- Seals the lid of a grease-packed gear room in a robot's wrist.
- Datum: the centre of the room's round mouth, 124 mm across, in a flat face that is left as cast.
- The lid's joint face is milled flat and 152 mm square.
- Four M5 screws pass through, on a radius of 69 mm at 55°, 125°, 235° and 305°.
- Lid and seal are slid in sideways through a narrow slit, so a thick seal would not pass.
- Grease, foam dust and 5 to 40 °C; no pressure.
- The lid comes off for gear inspection.
- 100 a year.

With no pressure to hold, a flat sheet seal is enough, and it comes away cleanly when the lid is opened. NBR withstands the grease. At 100 a year it is laser-cut from sheet, with no cutting die to pay for.

The inside is 124 mm, flush with the room's mouth, so no edge hangs into the gears. The outside is a 152 mm circle, as wide as the lid. That leaves a ring 14 mm wide.

The four holes are 5.5 mm. On their 69 mm radius they leave 4.25 mm of rubber both inside and outside each screw, so the seal runs unbroken past them.

It is 1.5 mm thick: enough to make up for small faults in the lid's milled face and the roughness of the room's cast one, and thin enough for the slit. It can't make up for a cast face that is well out of flat, so high spots there are filed down before the seal goes in, until a 0.2 mm feeler no longer passes under a straightedge.

The part in FreeCAD (millimetres):

```python
"""Lid gasket."""

import math
import FreeCAD as App
import Part
from FreeCAD import Vector


def polar(r, angle):
    return r * math.cos(math.radians(angle)), r * math.sin(math.radians(angle))


CLEAR = {3: 3.4, 4: 4.5, 5: 5.5, 6: 6.6, 8: 9, 10: 11, 12: 13.5, 16: 17.5, 20: 22, 24: 25}
BEVEL_ROOM_D = 124
LID_D, GASKET_T, BEVEL_LID_SPOTS = 152, 1.5, [polar(69, a) for a in (55, 125, 235, 305)]


def disc(d, z0, z1, x=0, y=0):
    return Part.makeCylinder(d / 2, z1 - z0, Vector(x, y, z0))


gasket = disc(LID_D, 0, GASKET_T)
gasket = gasket.cut(disc(BEVEL_ROOM_D, 0, GASKET_T))
for x, y in BEVEL_LID_SPOTS:
    gasket = gasket.cut(disc(CLEAR[5], 0, GASKET_T, x, y))

result = gasket
Part.show(result)
```
